A laser fibre in a 30 mm hose passes over a robot's elbow and on to the welding head. One piece has to hold it in a smooth line above the elbow; 400 are needed a year.

Datum: midway between two 6.6 mm holes, 36 mm apart on a level line, in an upright steel stand. Positions are in mm, rearward and up.
- Hose clips, each held by one M6 screw: (332, −49), (79, 0), (−159, 132) and (−188, 185).
- Two posts at ±43 end 14 mm below the datum and help to carry the piece.
- A second hose is strapped under the rear end.
- Load: 60 N in any direction at the highest clip, from 1.2 kg of swinging hose at 5 g.

Everything lies in one upright plane. The hose must meet no sharp edge, and clips are changed from one side.

All four clips lie in one plane, so a flat bar can follow them without a bend or a weld. A bent tube would need a flat or a bracket at each clip.

The bar is cut from 10 mm S235, 28 mm wide. Half that width is the 14 mm down to the posts, so the bar rests on them. It runs level for 328 mm, droops 28° at the rear, and rises steeply at the front for 240 mm. Ends are round, and the hollow corners have 20 mm radii.

The weakest place is the first stand screw, where the hole leaves 22 mm. The highest clip is 251 mm away: 60 × 251 / (22 × 10² / 6) gives about 41 MPa, and the rounded edges add 1%, so even with some twist the steel is far from yielding.

Six M6 threads go through the full 10 mm, so every clip screws in from one side without a nut. The laser cuts the outline, an edge-rounding machine gives all its edges a 1 mm radius, a jig guides the tapping, and powder coating follows. Left square, the edges would chafe the second hose, which is strapped against them, and powder thins out on a sharp edge instead of blunting it.

CAD program (build123d, mm):

```python
"""Hose bar.

x runs rearward and y up; the brief's datum lies at (-89, 269). The clips sit on the face z = 0, and the stand on z = 10."""

import math
from collections import namedtuple
from build123d import *

STOCK = 3  # on cast faces that are machined
PITCH = {3: 0.5, 4: 0.7, 5: 0.8, 6: 1, 8: 1.25, 10: 1.5, 12: 1.75, 16: 2}
CASE_Z = (60, 215)
STAND_X = (-122, -56)
STAND_Y = (-78, -18)
BAR_POST = (10, 40)
BAR_W = 28
BAR_T = 10
BAR_EDGE = 1  # radius of the outline's edges, since a hose is strapped against them
BAR_Z = CASE_Z[1] + BAR_POST[1] + BAR_W / 2
BAR_KNEES, BAR_RISE, BAR_ANGLE, BAR_DROOP, BAR_DROOP_ANGLE = (-178, 150), 240, 118, 105, 332
BAR_CLIP_RISES = (150, 210)  # from the knee


def spot(way, at, level):
    k = "XYZ".index(way[1])
    return Vector(*at[:k], level, *at[k:])


def sense(way):
    return 1 if way[0] == "+" else -1


def facing(way, at, level):
    """A place on a face, with z along its way."""
    return Plane(spot(way, at, level), x_dir=spot(way, (1, 0), 0), z_dir=spot(way, (0, 0), sense(way))).location


def polar(r, angle, at=(0, 0)):
    return (at[0] + r * math.cos(math.radians(angle)), at[1] + r * math.sin(math.radians(angle)))


def arcs(outline, grow=0):
    """Start, middle, end, radius and swept angle of each arc of an outline that is grown outward."""
    normals = [math.degrees(math.atan2(b[1] - a[1], b[0] - a[0]) - math.acos((a[2] - b[2]) / math.dist(a[:2], b[:2]))) for a, b in zip(outline, outline[1:] + outline[:1])]
    found = []
    for (u, v, r), first, last in zip(outline, normals[-1:] + normals, normals):
        sweep = (last - first) % 360 if r > 0 else -((first - last) % 360)
        found.append((*(polar(r + grow, first + sweep * t, (u, v)) for t in (0, 0.5, 1)), r + grow, sweep))
    return found


def wire(way, outline, level, grow=0):
    if len(outline) == 1:
        return Wire.make_circle(outline[0][2] + grow, Plane(facing("+" + way[1], outline[0][:2], level)))
    bends, edges = arcs(outline, grow), []
    for bend, following in zip(bends, bends[1:] + bends[:1]):
        edges.append(Edge.make_three_point_arc(*(spot(way, p, level) for p in bend[:3])))
        edges.append(Edge.make_line(spot(way, bend[2], level), spot(way, following[0], level)))
    return Wire(edges)


def prism(way, outline, start, end):
    return Solid.extrude(Face(wire(way, outline, start)), spot(way, (0, 0), end - start))


def eased(solid, way, radii):
    """The solid with its edges rounded at each level of {level: radius}."""
    axis = "XYZ".index(way[1])
    for level, r in radii.items():
        solid = solid.fillet(r, [e for e in solid.edges() if all(abs(tuple(e @ t)[axis] - level) < 1e-4 for t in (0, 0.5, 1))])
    return solid


def spun(profile, way="+Z", at=(0, 0)):
    """A solid of revolution from (radius, level) points; a third number rounds that corner."""
    points = [spot(way, (at[0] + p[0], at[1]), p[1]) for p in profile]
    face = Face(Wire.make_polygon(points))
    for point, p in zip(points, profile):
        if len(p) > 2:
            face = face.fillet_2d(p[2], [min(face.vertices(), key=lambda v: (Vector(v) - point).length)])
    return Solid.revolve(face, 360, Axis(spot(way, at, 0), spot(way, (0, 0), 1)))


Flat = namedtuple("Flat", "note way outline level stock", defaults=(STOCK + 1,))  # an open face
Pocket = namedtuple("Pocket", "note way outline top bottom")
Bore = namedtuple("Bore", "note way at d top bottom cored lead", defaults=(0, 0))  # cored: the diameter that is already there
Boss = namedtuple("Boss", "note way at d outer top bottom lead", defaults=(0,))
Drilled = namedtuple("Drilled", "note way places d top bottom point", defaults=("cone",))  # point: cone, flat or reamed
Tapped = namedtuple("Tapped", "note way places d top depth pitch through", defaults=(None, False))


def tap_drill(cut):
    """Pitch, core diameter and drilled depth of a tapped hole."""
    pitch = cut.pitch or PITCH[cut.d]
    return pitch, round((cut.d - pitch) * 20) / 20, cut.depth + (4 if cut.through else 2) * pitch


def cutters(cut):
    """What a feature takes away."""
    up = sense(cut.way)
    if isinstance(cut, Flat):
        return [prism(cut.way, cut.outline, cut.level, cut.level + up * cut.stock)]
    if isinstance(cut, Pocket):
        return [prism(cut.way, cut.outline, cut.bottom, cut.top)]
    if isinstance(cut, Bore):
        r = cut.d / 2
        mouth = [(r, cut.top - up * cut.lead), (r + cut.lead, cut.top)] if cut.lead else [(r, cut.top)]
        return [spun([(0, cut.bottom), (r, cut.bottom), *mouth, (0, cut.top)], cut.way, cut.at)]
    if isinstance(cut, Boss):
        r = cut.d / 2
        end = [(r - cut.lead, cut.top), (r, cut.top - up * cut.lead)] if cut.lead else [(r, cut.top)]
        return [spun([*end, (r, cut.bottom), (cut.outer / 2, cut.bottom), (cut.outer / 2, cut.top)], cut.way, cut.at)]
    if isinstance(cut, Drilled):
        r = cut.d / 2
        profile = [(r, cut.top), (r, cut.bottom), (0, cut.bottom - up * (cut.point != "flat") * r * math.tan(math.radians(20)))]
    else:
        _, core, deep = tap_drill(cut)
        end, floor = cut.top - up * cut.depth, cut.top - up * deep
        profile = [(cut.d / 2, cut.top), (cut.d / 2, end), (core / 2, end), (core / 2, floor), (0, floor - up * core / 2 * math.tan(math.radians(20)))]
    return [spun([*profile, (0, cut.top)], cut.way, at) for at in cut.places]


def machine(cuts):
    """Takes each feature off the part that is being built."""
    for cut in cuts:
        add(cutters(cut), mode=Mode.SUBTRACT)


STAND_SCREWS = [(x, sum(STAND_Y) / 2) for x in (STAND_X[0] + 15, STAND_X[1] - 15)]
Plate = namedtuple("Plate", "outline thickness holes drilled", defaults=((), ()))


def tapped_through(places, d, thickness):
    return Tapped(f"M{d} through", "+Z", places, d, thickness, thickness, through=True)


def crook(at, first, second):
    """The hollow corner between two legs of the hose bar."""
    return (*polar((BAR_W / 2 + 20) / math.sin(math.radians(second - first) / 2), (first + second) / 2, at), -20)


BAR_KNEE, BAR_HEEL = ((x, BAR_Z) for x in BAR_KNEES)
BAR_TIP, BAR_END = polar(BAR_RISE, BAR_ANGLE, BAR_KNEE), polar(BAR_DROOP, BAR_DROOP_ANGLE, BAR_HEEL)
BAR_SCREWS = [(x, BAR_Z) for x, _ in STAND_SCREWS]
BAR_CLIPS = [(*BAR_END, BAR_DROOP_ANGLE), (-10, BAR_Z, 0), *((*polar(rise, BAR_ANGLE, BAR_KNEE), BAR_ANGLE - 180) for rise in BAR_CLIP_RISES)]
HOSE_BAR = Plate(
    [(*BAR_END, BAR_W / 2), (*BAR_HEEL, BAR_W / 2), crook(BAR_KNEE, 0, BAR_ANGLE), (*BAR_TIP, BAR_W / 2), (*BAR_KNEE, BAR_W / 2), crook(BAR_HEEL, 180, BAR_DROOP_ANGLE)],
    BAR_T, (), [tapped_through(BAR_SCREWS + [clip[:2] for clip in BAR_CLIPS], 6, BAR_T)])
sizes = HOSE_BAR

with BuildPart() as piece:
    add(eased(prism("+Z", sizes.outline, 0, sizes.thickness), "+Z", {0: BAR_EDGE, sizes.thickness: BAR_EDGE}))
    for hole in sizes.holes:
        add(prism("+Z", hole, 0, sizes.thickness), mode=Mode.SUBTRACT)
    machine(sizes.drilled)

result = piece.part
```
